Hold a safety laser scanner in the end of a mobile robot so that its beam lies 58 mm above a steel shelf and can be levelled.

Datum: the shelf's top under the scanner's axis, x outward. The scanner is 102 mm square, with its lower edges chamfered by 3 mm and its beam 55 mm above its base. Each side has two M5 threads, 44 mm apart along x and 22 mm above the base. A plug leaves its back at y 0 and reaches x −65.

The shelf has M6 threads at x −66, y ±35, and supports everything from x −80 to 25. Room: x −81 to 55, y ±64, and nothing near the beam. An electronics plate lies over the M6 threads, 86 mm above the shelf; it draws out first. Scanner and hood weigh 0.7 kg. The unit should come out with the scanner still in it. Two per robot, 400 a year.

The beam's height leaves 3 mm between shelf and scanner, and that is the sheet: 3 mm S235, laser-cut and folded twice into a channel, then powder-coated. The scanner's chamfers clear the inside bends.

The channel is 109 mm wide outside and 118 mm long. Its sides rise 38 mm, enough to take the scanner's side screws at 25 mm, and end 20 mm under the beam.

Inside, the channel is 103 mm wide, 1 mm more than the scanner. Just the scanner's width would leave nothing for the powder coat and the folding, so the scanner wouldn't go in freely, nor could it tip sideways to be levelled. Once it is level, the side screws draw the sides in.

Both M6 screws sit at x −66, behind the scanner and to either side of its plug. They can be undone with the scanner in place, so the pair comes out as one.

For levelling, the side holes are 6.2 mm for M5 screws. That is 0.6 mm of play each way. With the scanner tipped fore or aft about its far lower edge, some 70 mm from the screw, it gives about half a degree; sideways that edge is some 100 mm away, and it gives about a third.

The part in build123d (millimetres):

```python
"""Scanner cradle."""

from build123d import *

SCANNER_SIDE = 102
SCANNER_HOLES = 44
SCANNER_HOLE_UP = 22
CRADLE_T = 3
CRADLE_PLAY = 1  # both sides together: for the coat, the folding and levelling
CRADLE_SCREW = 66
CRADLE_HOLES = 70
CLEAR = {3: 3.4, 4: 4.5, 5: 5.5, 6: 6.6, 8: 9, 10: 11, 12: 12.5}
X, Y, Z = Vector(1, 0, 0), Vector(0, 1, 0), Vector(0, 0, 1)
BELOW = (Align.CENTER, Align.CENTER, Align.MAX)
CUT = Mode.SUBTRACT
NEAR, FAR = -1, 1
SIDES = {NEAR: "near", FAR: "far"}


def at(x, y, z, up=Z, along=None):
    """A place whose own z points 'up' and whose own x points 'along'."""
    return Location(Plane((x, y, z), along or (Y if abs(up.X) > 0.9 else X), up))


def both(*values):
    return [s * v for v in values for s in SIDES]


def drill(d, deep, places):
    with Locations(*places):
        Cylinder(d / 2, deep, align=BELOW, mode=CUT)


def folded(points, t):
    """Section of folded sheet: one face runs through the points, the metal lies to its left, inside radius t."""
    face = [Vector(*p) for p in points]
    ways = [(b - a).normalized() for a, b in zip(face, face[1:])]
    pairs = list(zip([ways[0], *ways], [*ways, ways[-1]]))
    back = [p + Z.cross(a + b) * (t / (1 + a.dot(b))) for p, (a, b) in zip(face, pairs)]
    with BuildSketch() as section:
        Polygon(*face, *back[::-1], align=None)
        for p, q, (a, b) in list(zip(face, back, pairs))[1:-1]:
            outer, inner = (p, q) if a.cross(b).Z > 0 else (q, p)
            fillet(section.vertices().sort_by_distance(inner)[0], t)
            fillet(section.vertices().sort_by_distance(outer)[0], 2 * t)
    return section.sketch


t, half = CRADLE_T, (SCANNER_SIDE + CRADLE_PLAY) / 2 + CRADLE_T
with BuildPart() as cradle:
    extrude(Plane.YZ.offset(-CRADLE_SCREW - 12) * folded([(-half, 38), (-half, 0), (half, 0), (half, 38)], t), CRADLE_SCREW + 52, dir=X)
    drill(CLEAR[6], t, [(-CRADLE_SCREW, y, t) for y in both(CRADLE_HOLES / 2)])
    drill(6.2, t, [at(x, s * half, t + SCANNER_HOLE_UP, Y * s) for s in SIDES for x in both(SCANNER_HOLES / 2)])  # play to level the beam

result = cradle.part
```
